Stray metal vapour must not coat the bore of our evaporator's upper block. Design the tube that shields it, 20 a year.

Zero is the bore's axis at the block's underside, z up.
- Block: bore 140 mm. Off the machine it is set down on its underside, and the tube must not touch the bench.
- A flat ring with a 136 mm bore carries the tube. Its lower face is at z = 83.8 mm.
- Ports of 35 mm bore must stay open: windows at the front and right, z = 45; gauges at the left, z = 38.
- At both windows a glass holder, 54 mm wide, is fixed inside the tube, between z = 19 and 65.
- The shutter's 12 mm shaft enters from the rear at z = 45. It stays in place while the liner is lifted straight up and out.

The source glows at up to 1,500 °C near the axis. The liner is bead-blasted about every 50 runs. We have no press tools.

A shield that comes out for blasting should be thin, tough and cheap to form. I cut it flat by laser from 1 mm sheet in 304 stainless, holes included, then roll it and weld the seam. That needs no tools of its own, and the steel can be welded to the ring and the glass holders.

- **Diameter:** 138 mm outside leaves 1 mm all round in the 140 mm bore. The 136 mm inside is flush with the ring's bore.
- **Length:** 80 mm from the ring down. The lower edge ends 3.8 mm above the block's underside, so it stays off the bench.
- **Ports:** three round holes of 36 mm, 0.5 mm clear of the 35 mm bores all round.
- **Shutter:** a hole would trap the shaft. A slot 16 mm wide, open at the bottom, lets the tube rise past it with 2 mm on each side. Its round end also stays 2 mm above the shaft. Below the shaft, though, the slot leaves a patch of the bore open to the vapour: 16 mm wide and 24 mm high, from the tube's lower edge to the shaft's 35 mm port, which starts at z = 27.5. The tube can't cover it and still lift out, so polyimide tape on the bore itself does: 25 mm wide, from z = 2 to 33, trimmed along the port's round edge. Less than 0.1 mm thick, it fits behind the tube. It goes on before the first run, and is renewed whenever the liner is blasted.

CAD program (CadQuery, mm):

```python
"""Liner tube. Zero is its lower edge, 3.8 mm above the block's underside."""

import cadquery as cq

SIDE = 240
UPPER_H = 85
HALF = SIDE / 2
WINDOW_H = 45
MANIFOLD_H = 38
LINER_T = 1
LINER_D, LINER_L, LINER_HOLE, LINER_SLOT = 138, 80, 36, 16
LINER_SINK = 1.2
LINER_SEAT = UPPER_H - LINER_SINK

window_z = WINDOW_H + LINER_L - LINER_SEAT
manifold_z = MANIFOLD_H + LINER_L - LINER_SEAT

liner = (
    cq.Workplane("XY")
    .circle(LINER_D / 2)
    .circle(LINER_D / 2 - LINER_T)
    .extrude(LINER_L)
)

front_window = (
    cq.Workplane("XZ", origin=(0, 0, window_z)).circle(LINER_HOLE / 2).extrude(HALF)
)
right_window = (
    cq.Workplane("YZ", origin=(0, 0, window_z)).circle(LINER_HOLE / 2).extrude(HALF)
)
manifold_port = (
    cq.Workplane("YZ", origin=(0, 0, manifold_z)).circle(LINER_HOLE / 2).extrude(-HALF)
)

# it lifts out past the shutter's shaft; tape covers the bore below the shaft
shaft_slot = (
    cq.Workplane("XZ")
    .slot2D(2 * window_z + LINER_SLOT, LINER_SLOT, 90)
    .extrude(-HALF)
)

result = liner.cut(front_window).cut(right_window).cut(manifold_port).cut(shaft_slot)
```
